Top half of a robot cleaner's dust drawer, lifted off by the owner to empty it.

- Datum: robot's centre on the floor; x forward, z up. The lid fills z 47 to 61.7.
- Plan: front at x -73, half width 91, sides flaring 8.5°, rear on the robot's round wall, radius about 162, continued at each side to 135.5° from the nose.
- Bin below: 3 mm walls; foam strip 1.4 wide × 1.5 high between its rim and the lid; side windows 14 wide at x -104, from z 23.8 to 35.8, for catches a fingertip can press.
- Filter frame: 35 × 107, x -112 to -77, top at z 51, with a foam band 2.4 thick round it.
- Air leaves forward through 92 × 5.5 mm, centred at z 55.75.
- A sprung latch, 37.4 wide, stands behind x -142.6. Its button shows at the rear up to z 57; its tooth rises through the top at x -152 to -147.4, 18 wide.
- Suction 2,200 Pa. The contents should be visible.
- 60,000 a year.

To show the dust and still take repeated snapping, the lid is tinted polycarbonate, moulded with 3 mm main walls. Suction helps it: over some 136 cm², 2,200 Pa presses it down with 30 N.

The foam strip sits in a rebate 1.0 mm deep, so closing squeezes it by a third. Along the filter's front the strip lies between x -76 and -74.6. With the filter where the brief has it, the mouth of its box would reach to -75.1, and the lid would back only 0.5 mm of the strip's 1.4. So the box lies 0.9 mm further back, where its mouth ends at -76 and the lid backs the whole strip. The filter's designer is asked to place frame and foam band 0.9 mm further back too, with the frame at x -112.9 to -77.9. Their shapes stay, and 27 mm remain between the frame and the latch's wall. Two catches hang down inside the bin's walls, and their square barbs sit under the upper edges of the windows. Each arm is about 1.9 mm thick where it leaves the lid and bends 0.75 mm, 12.2 mm below. That strains it by 1.5 × 1.9 × 0.75 / 12.2² = 1.4 %. A sharp corner where the arm's outer face, which bending pulls, meets the lid would at least double the strain there, to 2.8 % or more, and polycarbonate takes only some 2 % time after time. So the corner has a radius of 0.5 mm, and the peak is about 1.35 × 1.4 = 1.9 %. The radius presses the foam strip's inner edge up to 0.2 mm further, and the foam gives way. The arms are wider than the windows and close them from inside.

A box round the filter squeezes its foam band to 1.7 mm, so air can't slip past. Above it a shallow room leads to the outlet slot, and two ribs hold the filter down. A separate wall keeps dust out of the latch. Slides form the outlet and the barbs.

CAD program (CadQuery, mm):

```python
"""Bin lid."""

import math
import cadquery as cq

THIN = 1.6
DRAFT, SLIM, SHUT = 1.0, 0.6, 3.0  # degrees; SLIM on tall walls and in bores, SHUT where steel shuts on steel
ROOT, WIDE_ROOT = 0.8, 1.2  # inside corners of thin and of thick walls
BODY_R = 163.0
LEAN = 2.0
SEAM_Z = 22.5
WING_ANGLE = 135.5


def polar(r, angle):
    return (r * math.cos(math.radians(angle)), r * math.sin(math.radians(angle)))


def tan(angle):
    return math.tan(math.radians(angle))


BIN_X, BIN_FRONT_Y, BIN_FLARE, BIN_SEAM, BIN_SPLIT, BIN_TOP, BIN_WALL = -73.0, 91.0, 8.5, 22.8, 47.0, 61.7, 3.0
FILTER_X, FILTER_Y, FILTER_Z = (-112.9, -77.9), 53.5, (40.0, 51.0)  # 0.9 behind the brief's place, so that the box's mouth clears the foam strip
FILTER_GAP = 1.7
OUTLET_Y, OUTLET_Z = 46.0, (53.0, 58.5)
LATCH_Y = 19.0
CATCH_X = -152.0
LATCH_Z = (38.5, 57.0)
CLIP_X, CLIP_L, CLIP_BARB, CLIP_WINDOW = -104.0, 11.2, 0.75, (14.0, 12.0)  # the lid's two catches, which a fingertip presses in
LID_SEAL, LID_REBATE = (1.4, 1.5), 1.0  # width and free height of the foam strip between bin and lid, and the room it is squeezed into


def outline(*points, r=0):
    sketch = cq.Sketch().face(cq.Wire.makePolygon([cq.Vector(*p) for p in points], close=True))
    return sketch.vertices().fillet(r).reset() if r else sketch


def rect(x0, x1, y0, y1, r=0):
    return outline((x0, y0), (x1, y0), (x1, y1), (x0, y1), r=r)


def prism(sketch, z0, z1, draft=0):
    """A solid that has the outline at z0 and narrows by the draft toward z1."""
    solid = cq.Workplane("XY").placeSketch(sketch).extrude(abs(z1 - z0), taper=draft)
    return (solid if z1 > z0 else solid.mirror("XY")).translate((0, 0, z0))


def cone(r0, r1, z0, z1):
    """A round solid about z, of radius r0 at z0 and r1 at z1 above it."""
    return cq.Workplane(obj=cq.Solid.makeCone(r0, r1, z1 - z0, cq.Vector(0, 0, z0)))


def wall_r(z, inset=0):
    return BODY_R - inset - (z - SEAM_Z) * tan(LEAN)


def bin_plan(grow=0):
    y = BIN_FRONT_Y + grow
    return outline((BIN_X + grow, y), (BIN_X - 110, y + 110 * tan(BIN_FLARE)), (BIN_X - 110, -y - 110 * tan(BIN_FLARE)), (BIN_X + grow, -y))


def wing_plan(angle):
    """The part of the round wall that belongs to the bin."""
    return outline(polar(150, angle), polar(250, angle), polar(250, -angle), polar(150, -angle))


def bin_room(z0, z1):
    """The room in the bin from z0 down to z1."""
    r = wall_r(BIN_SPLIT + 0.1, BIN_WALL)
    return prism(bin_plan(-BIN_WALL), z0, z1, SLIM).intersect(cone(r - (z0 - z1) * tan(SLIM), r, z1, z0))


def bin_outside():
    """The drawer, and the wings that carry its round wall on to the shell."""
    r, top = wall_r(BIN_TOP, 1.7), BIN_TOP + 0.1
    wings = prism(wing_plan(WING_ANGLE), BIN_SEAM, BIN_TOP, SLIM).cut(cone(r - (top - 5) * tan(SLIM), r, 5, top))
    sides = prism(bin_plan(), BIN_SEAM, BIN_TOP, SLIM).union(wings)
    return sides.intersect(cone(BODY_R - 0.2, wall_r(BIN_TOP, 0.2), BIN_SEAM, BIN_TOP))


def clip_y():
    """Where the inside of the bin's wall passes the clips."""
    return BIN_FRONT_Y - BIN_WALL + (BIN_X - BIN_WALL - CLIP_X) * 110 * tan(BIN_FLARE) / (110 - BIN_WALL)


def chamber(grow, z0, z1):
    """The dust chamber at the seam between bin and lid."""
    inset, y = BIN_WALL - grow, LATCH_Y + 2.2 - grow
    disc = cq.Workplane("XY", origin=(0, 0, z0)).circle(wall_r(BIN_SPLIT, inset)).extrude(z1 - z0)
    return prism(bin_plan(-inset), z0, z1).intersect(disc).cut(prism(rect(-170, -140 - grow, -y, y), z0, z1))


def filter_plan(grow=0):
    return rect(FILTER_X[0] - grow, FILTER_X[1] + grow, -FILTER_Y - grow, FILTER_Y + grow, 2 + grow)


def lid_room():
    inset = BIN_WALL + 0.2
    return prism(bin_plan(-inset), BIN_SPLIT - 1, BIN_TOP - BIN_WALL, SLIM).intersect(cone(wall_r(0, inset), wall_r(80, inset), 0, 80))


def bin_outlet():
    x0, x1 = BIN_X + 0.1, FILTER_X[1] - 2
    plane = cq.Plane(origin=(x0, 0, sum(OUTLET_Z) / 2), xDir=(0, 1, 0), normal=(-1, 0, 0))
    high = OUTLET_Z[1] - OUTLET_Z[0]
    return cq.Workplane(plane).placeSketch(rect(-OUTLET_Y, OUTLET_Y, -high / 2, high / 2, r=1)).extrude(x0 - x1, taper=DRAFT)


def latch_notch():
    z0, z1 = BIN_SPLIT - 1, LATCH_Z[1] + 0.3
    wider = (z1 - z0) * tan(SHUT)
    y = LATCH_Y - 4.1 + wider
    return prism(rect(-170 - wider, -150 + wider, -y, y), z0, z1, SHUT)


lid = bin_outside().cut(prism(rect(-200, 0, -200, 200), BIN_SPLIT, 0))

# a box for the filter, and a wall that shuts the latch off from the dust
box = FILTER_GAP + THIN + 0.2
dust_room = (
    lid_room()
    .cut(prism(rect(FILTER_X[0] - box, BIN_X, -FILTER_Y - box, FILTER_Y + box, 2), BIN_TOP, BIN_SPLIT - 2, SLIM))
    .cut(prism(rect(-170, -139.9, -LATCH_Y - 2.3, LATCH_Y + 2.3), BIN_TOP, BIN_SPLIT - 2, SLIM))
)
# all but the rim and the upright edges of the box and of the latch's wall
dust_room = (
    dust_room.edges("not <Z")
    .filter(lambda e: e.Center().z > 58 or not (-141 < e.Center().x < -113 and abs(e.Center().y) < 58))
    .fillet(WIDE_ROOT)
)
latch_room = (
    prism(rect(-170, -142, -LATCH_Y - 0.3, LATCH_Y + 0.3), BIN_SPLIT - 1, BIN_TOP, SLIM)
    .intersect(lid_room())
    .edges("not <Z")
    .fillet(WIDE_ROOT)
)
lid = lid.cut(dust_room).cut(latch_room)

lid = lid.cut(prism(filter_plan(FILTER_GAP + 0.2), BIN_SPLIT + LID_REBATE, BIN_SPLIT + LID_REBATE + 0.6, 25))
lid = lid.cut(prism(filter_plan(FILTER_GAP), BIN_SPLIT, FILTER_Z[1], SLIM))
filter_room = prism(filter_plan(-1), FILTER_Z[1], BIN_TOP - BIN_WALL, DRAFT)
for y in (-18, 18):  # ribs that hold the filters down
    filter_room = filter_room.cut(prism(rect(FILTER_X[0], FILTER_X[1] - 8, y - 0.8, y + 0.8), BIN_TOP - 1, FILTER_Z[1] - 1, SLIM))
# the ceiling, and the corners between the ribs and the wall
filter_room = (
    filter_room.edges("not <Z")
    .filter(lambda e: e.Center().z > 58 or (e.Center().x < -110 and abs(e.Center().y) < 20))
    .fillet(ROOT)
)
lid = lid.cut(filter_room)

lid = lid.cut(chamber(LID_SEAL[0], BIN_SPLIT, BIN_SPLIT + LID_REBATE))
clip_gap = prism(rect(CLIP_X - 8, CLIP_X + 8, 80, 120), BIN_SPLIT, BIN_SPLIT + LID_REBATE)
lid = lid.cut(clip_gap).cut(clip_gap.mirror("XZ"))
lid = lid.cut(bin_outlet()).cut(latch_notch())
lid = lid.cut(prism(rect(CATCH_X - 0.3, CATCH_X + 4.62, -9.3, 9.3), BIN_TOP - 4, BIN_TOP))

# ribs that centre the lid in the bin, and two catches, whose square barbs keep the seal squeezed
for sides in ((BIN_X - 5.6, BIN_X, 71, 73), (-89, -87, 87.5, 100), (-160, -143, 63, 65)):
    rib = prism(rect(*sides), BIN_TOP - 1, BIN_SPLIT - 2.5, SLIM).intersect(bin_room(BIN_TOP - 1, BIN_SPLIT - 4))
    lid = lid.union(rib).union(rib.mirror("XZ"))


def face(z):
    return (z - BIN_TOP + 3) * tan(SLIM)


top, catch = BIN_TOP - 1, BIN_SPLIT - CLIP_L
wide, high = CLIP_WINDOW
# each arm's root reaches into the lid's wall, for a radius in the corner that bending pulls; the tip is rounded alike
roof = BIN_SPLIT + LID_REBATE + 0.02
arm = outline(
    (1.5, top),
    (face(top) - 2.2, top),
    (face(catch) - 1.4, catch - high - 1.5),
    (face(catch - high - 1.5), catch - high - 1.5),
    (face(roof), roof),
    (1.5, roof),
    r=0.5,
)
barb_points = [(-0.5, -0.04), (-0.5, 0.4 - high), (-0.15, 0.4 - high), (CLIP_BARB, 3 - high), (CLIP_BARB, -0.04)]
barb = outline(*[(face(catch) + u, catch + v) for u, v in barb_points])
out_x, out_y = polar(1, 90 - BIN_FLARE)
clip_plane = cq.Plane(origin=(CLIP_X, clip_y(), 0), xDir=(out_x, out_y, 0), normal=(out_y, -out_x, 0))
for section, across in ((arm, wide + 4.5), (barb, wide - 0.2)):
    bound = prism(rect(CLIP_X - across / 2, CLIP_X + across / 2, clip_y() - 10, clip_y() + 10), BIN_TOP, 15, SLIM)
    clip = cq.Workplane(clip_plane).workplane(offset=-11).placeSketch(section).extrude(22).intersect(bound)
    lid = lid.union(clip).union(clip.mirror("XZ"))

result = lid
```
